The front wheel of a toy tank's track turns freely on a fixed 4 mm steel axle. Places are along the axle from the face of its mounting block; the axle's head begins at 28.6 mm. The rubber band lies from 16.8 to 27.3 mm, 2.6 mm thick, with its middle line at a radius of 32.3 mm. Its inner teeth are 1.5 mm high, 2.4 wide at the root and 1.4 at the tip, with a pitch of 5.98 mm. A cap closes the outer end: it seats at 27.5 mm, enters the rim with a spigot of 27.75 mm radius, and takes three 1.7 mm screws at a radius of 14.5 mm, on seats at 31.7 mm. A fender leaves a radius of 35.5 mm inboard of the band. Band and weight together press with 9 N, at up to 95 rpm, in carpet dust. We need 60,000 a year.

Acetal runs on greased steel without a bush, so the moulded wheel is its own bearing. The bore is 4.2 mm over the outer 7.5 mm, less a lead-in of 0.5 mm at its mouth. The band's middle, at 22 mm, lies over that land, so the load of 9 / (4 x 7) = 0.32 MPa falls where the fit is close. Further in, the bore widens with draft, and one core pin makes it all but the lead-in, which the other half of the mould forms.

Thirty-four grooves round the rim have a pitch of 5.97 mm on the band's middle line. They are 2.9 mm wide at the mouth, 0.5 more than a tooth, to take up differences in pitch, and 1.7 mm deep, so the band rests on its seat and not on its teeth. An inner flange stands 2 mm over the seat, more than a tooth's height, and keeps the band from climbing off.

Inboard, a ribbed drum fills the space beside the hull; it is hollow, with six 1 mm ribs. Three cored bosses take the cap's screws.

The part in CadQuery (millimetres):

```python
"""Idler wheel. Z runs outward along the axle from the tank's middle plane; the face of the mounting block is at Z = 87.7."""

import math
import cadquery as cq

RIB_DRAFT, PIN_DRAFT = 0.7, 0.55
LEAD_IN = 0.3
PILOT = {1.7: 1.35, 2: 1.6, 2.6: 2.05}  # thread-forming screw: its pilot hole
BOSS = {1.7: 4.0, 2: 4.4, 2.6: 5.4}
AXLE_D = 4
BAND_R = 34
BAND_T = 2.6
BAND_TOOTH, BAND_RIB = (1.5, 2.4, 1.4), (0.4, 1.2, 0.6)  # inside and outside: high, root, tip
WHEEL_TEETH = 34
SEAT_R = BAND_R - BAND_RIB[0] - BAND_T
DRUM_Z, DRUM_R, DRUM_RIBS, DRUM_LAND = 92.5, 32.6, 80, 1.5
WEB_Z, FLANGE_R = (102.5, 104.3), 33  # the wheel's flange and the cap's lip stand 2 over the seat, which is more than a tooth
HUB_Z, HUB_D = (88, 116), 8.4
RIM_R, BEARING_LAND = 27.9, 7.5
CAP_Z = (115.2, 125)
CAP_SCREW_R, CAP_SCREW_Z, CAP_SCREW_ANGLE = 14.5, (119.4, 120.8), 50


def tan(degrees):
    return math.tan(math.radians(degrees))


def polar(radius, degrees):
    return radius * math.cos(math.radians(degrees)), radius * math.sin(math.radians(degrees))


def turned(*profile, at=(0, 0)):
    """A body of revolution about Z through the points (r, z)."""
    return cq.Workplane("XZ").polyline(profile).close().revolve(360, (0, 0, 0), (0, 1, 0)).translate((*at, 0))


def post(x, y, root, tip, d, draft=RIB_DRAFT):
    """A boss, or the steel that makes a well: d across at its tip and wider at its root."""
    return turned((0, root), (d / 2 + abs(tip - root) * tan(draft), root), (d / 2, tip), (0, tip), at=(x, y))


def pilot(x, y, mouth, floor, d, lead=LEAD_IN):
    """A cored hole with a lead-in at its mouth."""
    inward = math.copysign(lead, floor - mouth)
    return turned((0, mouth), (d / 2 + lead, mouth), (d / 2, mouth + inward), (d / 2, floor), (0, floor), at=(x, y))


def screw_pilot(x, y, mouth, floor, d):
    """The drafted hole for a thread-forming screw of size d; it has its nominal size one d down."""
    inward = math.copysign(1, floor - mouth)
    radius = lambda depth: PILOT[d] / 2 - (depth - d) * tan(PIN_DRAFT)
    return turned((0, mouth), (radius(0) + LEAD_IN, mouth), (radius(LEAD_IN), mouth + inward * LEAD_IN), (radius(abs(floor - mouth)), floor), (0, floor),
                  at=(x, y))


def pad(x0, x1, y0, y1, root, tip, draft=RIB_DRAFT):
    """A rib, or the steel that makes a pocket: these sizes at its tip, and wider at its root."""
    g = abs(tip - root) * tan(draft)
    return (
        cq.Workplane("XY", origin=((x0 + x1) / 2, (y0 + y1) / 2, root))
        .rect(x1 - x0 + 2 * g, y1 - y0 + 2 * g)
        .workplane(offset=tip - root)
        .rect(x1 - x0, y1 - y0)
        .loft(ruled=True)
    )


def fluted(count, radius, depth, mouth, floor, root, tip, start=0):
    """A drum with flutes along it, drafted from root to tip."""
    def rim(z, less):
        flute = [(radius, -mouth / 2 - less), (radius - depth, -floor / 2 - less), (radius - depth, floor / 2 + less), (radius, mouth / 2 + less)]
        points = [polar(r - less, start + k * 360 / count + math.degrees(w / r)) for k in range(count) for r, w in flute]
        return cq.Wire.makePolygon([cq.Vector(x, y, z) for x, y in points], close=True)
    return cq.Workplane(obj=cq.Solid.makeLoft([rim(root, 0), rim(tip, abs(tip - root) * tan(RIB_DRAFT))], True))


def cap_screws():
    return [polar(CAP_SCREW_R, CAP_SCREW_ANGLE + 120 * k) for k in range(3)]


def wheel_blank():
    inner, outer = WEB_Z
    high, root, tip = BAND_TOOTH
    wheel = (
        cq.Workplane("XY", origin=(0, 0, inner))
        .circle(FLANGE_R)
        .extrude(outer - inner)
        .union(post(0, 0, inner, inner - DRUM_LAND, 2 * DRUM_R + 0.1))
        .union(fluted(DRUM_RIBS, DRUM_R, 0.5, 1.2, 0.7, inner - DRUM_LAND, DRUM_Z))
        .union(fluted(WHEEL_TEETH, SEAT_R, high + 0.2, root + 0.5, tip + 0.4, outer, CAP_Z[0], start=90))
        .cut(post(0, 0, DRUM_Z, inner, 2 * (DRUM_R - 2.5)))
        .cut(post(0, 0, CAP_Z[0], outer, 2 * (RIM_R - 0.2)))
        .union(post(0, 0, inner, HUB_Z[0], HUB_D - 0.4))
        .union(post(0, 0, outer, HUB_Z[1], HUB_D - 0.4))
    )
    rib = pad(3, DRUM_R - 1.5, -0.5, 0.5, inner, DRUM_Z + 2.5)
    for k in range(6):
        wheel = wheel.union(rib.rotate((0, 0, 0), (0, 0, 1), k * 60))
    for place in cap_screws():
        wheel = (
            wheel.union(post(*place, outer, CAP_SCREW_Z[0], BOSS[1.7]))
            .cut(screw_pilot(*place, CAP_SCREW_Z[0], CAP_SCREW_Z[0] - 6, 1.7))
            .cut(post(*place, inner, CAP_SCREW_Z[0] - 7.5, 2))
        )
    return wheel


result = (
    wheel_blank()
    .cut(pilot(0, 0, HUB_Z[1], HUB_Z[1] - BEARING_LAND, AXLE_D + 0.2, 0.5))
    .cut(post(0, 0, HUB_Z[0], HUB_Z[1] - BEARING_LAND, AXLE_D + 0.2, PIN_DRAFT))
)
```
